Spray liquid enters a drop leg through this junction, which also hangs the lower leg from a spring. Its bottom face is the datum. From below comes a half-inch pipe with an R1/2 taper thread, wedged 11 mm deep. From one side, square to the pipe, comes a hose fitting with an R1/4 taper thread, wedged 8 mm deep. On top, in line with the pipe, a close-wound right-hand spring of 4.5 mm wire and 18 mm bore must be held against pull and twist; its wire end butts against a 3 mm cross pin. A 60 N side push acts 225 mm below the datum. The working pressure is 6 bar and no passage may be under 6 mm. The part swings with the leg, so it should be light. Yearly need: 3,000.

One piece of 28 mm hexagon bar in 6061-T6 does all three jobs. The flats give the side port a square face and the spanner a grip, and 3.5 mm of wall remains outside the half-inch thread.

The pipe's port is 18 mm deep. The side port is centred 29 mm up, which leaves 4.4 mm between its thread and the port below, and as much under the top face of the 40 mm body. A 10 mm waterway joins them.

The spring screws onto a spigot turned on top, with a groove root of 18.2 mm, 0.2 over the spring's bore. The wire starts 3 mm above the body and the spigot holds about three coils. Water stops below, so the spigot stays solid. At the pin hole, 60 N x 268 mm over about 410 mm³ is 39 MPa.

Turning comes first, then side port and pin hole are drilled in a jig, and the piece is anodised.

The model, in CadQuery:

```python
"""Inlet block."""

from math import asin, ceil, cos, degrees, radians, tan
import cadquery as cq

BSP_1_2 = (20.955, 1.814, 19.15)  # both ports are parallel pipe threads, Rp
BSP_1_4 = (13.157, 1.337, 11.5)
DRILL_POINT = 140
HEX_CHAMFER, HEX_INSET = 30, 0.3  # the corners of every hexagon are turned off at this angle, from just inside the flats
TEE_AF = 28
PORT_THREAD, PORT_DEPTH, PORT_CHAMFER, WATERWAY = 15, 18, 1.2, 10  # the tube's port and the bore beyond it
BLOCK_AF, BLOCK_H, INLET_Z = TEE_AF, 40, 29
INLET_THREAD = 11
INLET_DEPTH = 16
WIRE = 4.5
COIL_R = 11.25
COIL_LIFT = 3  # first wire centre above the block
SPIGOT_D, SPIGOT_L, SPIGOT_CHAMFER = 20.5, 14, 1.5  # from the wire's end to the tip it holds three coils
NECK_D, NECK_L = 2 * COIL_R - WIRE, 3.5  # the groove runs out into this neck, short of the wire's end
GROOVE_ROOT = NECK_D + 0.2  # the end coils are sprung open over it
GROOVE_FLOOR, GROOVE_ANGLE = 2.6, 60  # cradles the wire
PIN_D = 3
PIN_TURN = degrees(asin(PIN_D / NECK_D))
INLET = (0, -BLOCK_AF / 2, INLET_Z)  # in the block, at the port's mouth


def turned(points):
    """A solid of revolution about Z from (radius, z) corners."""
    return cq.Workplane("XZ").polyline(points).close().revolve(360, (0, 0, 0), (0, 1, 0))


def hex_corner(af, inset):
    """The cone that turns a hexagon's corners off: radius at the end face, radius clear of the corners, and its height."""
    r, clear = af / 2 - inset, 0.625 * af
    return r, clear, (clear - r) * tan(radians(HEX_CHAMFER))


def hexagon(af, z0, z1):
    """Hexagon bar with flats toward Y and its corners turned off at both ends."""
    r, clear, rise = hex_corner(af, HEX_INSET)
    return (
        cq.Workplane("XY", origin=(0, 0, z0))
        .polygon(6, af / cos(radians(30)))
        .extrude(z1 - z0)
        .intersect(turned([(0, z0), (r, z0), (clear, z0 + rise), (clear, z1 - rise), (r, z1), (0, z1)]))
    )


def point(d):
    """The height of a drill's point."""
    return d / 2 / tan(radians(DRILL_POINT / 2))


def drilled(d, z0, z1):
    """A blind hole from z0 to z1, with the drill's point."""
    return turned([(0, z0), (d / 2, z0), (d / 2, z1), (0, z1 + (point(d) if z1 > z0 else -point(d)))])


def spigot(back):
    """Spring spigot along +Z with a right-hand groove. The wire ends at +X on z = 0, and the neck reaches so far back behind it."""
    r, neck, root = SPIGOT_D / 2, NECK_D / 2, GROOVE_ROOT / 2
    depth = r - root + 0.2
    mouth = GROOVE_FLOOR / 2 + depth * tan(radians(GROOVE_ANGLE / 2))
    helix = cq.Workplane(obj=cq.Wire.makeHelix(WIRE, WIRE, r))
    turn = (
        cq.Workplane("XZ")
        .polyline([(root, -GROOVE_FLOOR / 2), (root + depth, -mouth), (root + depth, mouth), (root, GROOVE_FLOOR / 2)])
        .close()
        .sweep(helix, isFrenet=True)
    )
    body = turned([(0, -back), (neck, -back), (neck, NECK_L), (r, NECK_L), (r, SPIGOT_L - SPIGOT_CHAMFER), (r - SPIGOT_CHAMFER, SPIGOT_L), (0, SPIGOT_L)])
    for k in range(ceil(SPIGOT_L / WIRE)):
        body = body.cut(turn.translate((0, 0, k * WIRE)))
    pin = (
        cq.Workplane("YZ")
        .circle(PIN_D / 2)
        .extrude(SPIGOT_D / 2, both=True)
        .rotate((0, 0, 0), (0, 0, 1), -PIN_TURN)
    )
    return body.cut(pin)


def tube_port(waterway):
    """The tapped port for the tube, along +Z from its mouth, and the waterway to that depth."""
    thread, bore = BSP_1_2[0] / 2, BSP_1_2[2] / 2
    mouth = bore + PORT_CHAMFER
    return turned([
        (0, 0),
        (mouth, 0),
        (thread, mouth - thread),
        (thread, PORT_THREAD),
        (bore, PORT_THREAD),
        (bore, PORT_DEPTH),
        (0, PORT_DEPTH),
    ]).union(drilled(WATERWAY, 0, waterway))


inlet_drill = drilled(BSP_1_4[2], 0, -INLET_DEPTH).rotate((0, 0, 0), (1, 0, 0), 90).translate(INLET)
inlet_thread = cq.Workplane("XZ", origin=INLET).circle(BSP_1_4[0] / 2).extrude(-INLET_THREAD)

result = (
    hexagon(BLOCK_AF, 0, BLOCK_H)
    .union(spigot(COIL_LIFT).translate((0, 0, BLOCK_H + COIL_LIFT)))
    .cut(tube_port(INLET_Z))
    .cut(inlet_drill)
    .cut(inlet_thread)
)
```
